- Links a lead screw's nut to the saddle of a travelling sensor head.
- Datum: the lead screw's axis, in the face that meets the saddle. x runs along the screw, with the saddle on the +x side; y runs towards the saddle's rail, z up.
- Nut: on the same face, flange 22 x 12 mm, M2.5 screws at y = ±8. The 6 mm lead screw runs on through.
- Saddle: a 6 mm thick edge from y = 15 on, with M3 threads at y = 18.5 and 27.5, z = 2.
- Push: 19 N, at most 31 N, either way.
- At the end of travel a sheet wall stands at x = -7.7.
- On the way it passes over a sensor whose screw heads reach up to z = -5.5, between y = 16.5 and 30. A bracket stands at y = -13.8.
- 200 a year; clean, dry room.

The nut sits beside the saddle, so this part is a short arm, and the space round it sets its shape.

It is 6 mm thick, which leaves 1.7 mm to the wall at the end of travel. A 3 mm screw head standing proud would strike that wall, so the two M3 screws are counterbored 3.2 mm.

Round the nut the arm is 14 mm high, to back the 12 mm flange. Continued at that height, its underside at z = -7 would hit the sensor's screw heads. From the nut outwards it therefore steps up to z = -3 and passes them by 2.5 mm.

That leaves 10 mm of height at the first M3 screw. Counting only the 4 mm beside the counterbore, the highest push gives 31 x 18.5 / (4 x 6² / 6) = 24 N/mm². For 6061-T6 that is low.

The profile and all holes are milled from one side, then the part is anodised. A 7 mm hole clears the lead screw.

CAD program (CadQuery, mm):

```python
"""Head nut holder. The origin lies on the lead screw, in the face that meets the saddle."""

import cadquery as cq

LEFT = (-1, 0, 0)
REAR = (0, 1, 0)
CLEAR = {2: 2.2, 2.5: 2.7, 3: 3.4, 4: 4.5}
COUNTERBORE = {2.5: 5, 3: 6}
MILL_R = 3.5
FLUSH = 3.2  # the counterbore that hides an M3 head
DECK_MID, DECK_T = 96, 6
DECK_TOP = DECK_MID + DECK_T / 2
RAIL_12 = dict(w=12, h=8, pitch=25, sink=4.5, top=13, gap=3, wide=27, long=34.7, along=15, across=20, deep=3.5)
BLOCK_W = 28
SCREW_D = 6
NUT_SCREWS = 16
HOLDER_T = 6
SCREW_HOLE = SCREW_D + 1
HOLDER_NOSE = 12
HOLDER_EAR = 4
HEAD_SCREW_Y = -45
HEAD_SCREW_Z = DECK_TOP + BLOCK_W / 2
SADDLE_Z = DECK_TOP + RAIL_12["top"]
SADDLE_T = 6
WING_SCREW_Y = (-17.5, -26.5)
HEAD_HOLDER_H = 14
HEAD_HOLDER_CUT = (9, 4)


def both(size, middle=0):
    return middle - size / 2, middle + size / 2


def outside(z):
    """The holder's outer face, with x to the rear and the origin at height z."""
    return cq.Workplane(cq.Plane(origin=(-HOLDER_T, 0, z), xDir=REAR, normal=LEFT))


end, half, (start, deep) = WING_SCREW_Y[0] + HOLDER_EAR - HEAD_SCREW_Y, HEAD_HOLDER_H / 2, HEAD_HOLDER_CUT
knee = start + deep, deep - half
wing_z = SADDLE_Z + SADDLE_T / 2 - HEAD_SCREW_Z

holder = (
    cq.Workplane("YZ")  # cut away over the home sensor
    .polyline([(-HOLDER_NOSE, -half), (start, -half), knee, (end, deep - half), (end, half), (-HOLDER_NOSE, half)])
    .close()
    .extrude(-HOLDER_T)
    .edges("|X")
    .edges(cq.selectors.NearestToPointSelector((-HOLDER_T / 2, *knee)))
    .fillet(2 * MILL_R)
)
holder = (
    holder.copyWorkplane(outside(0))
    .pushPoints([(0, 0)])
    .hole(SCREW_HOLE)
    .pushPoints([(y, 0) for y in both(NUT_SCREWS)])
    .hole(2.5)
)
holder = (
    holder.copyWorkplane(outside(wing_z))
    .pushPoints([(y - HEAD_SCREW_Y, 0) for y in WING_SCREW_Y])
    .cboreHole(CLEAR[3], COUNTERBORE[3], FLUSH)
)

result = holder
```
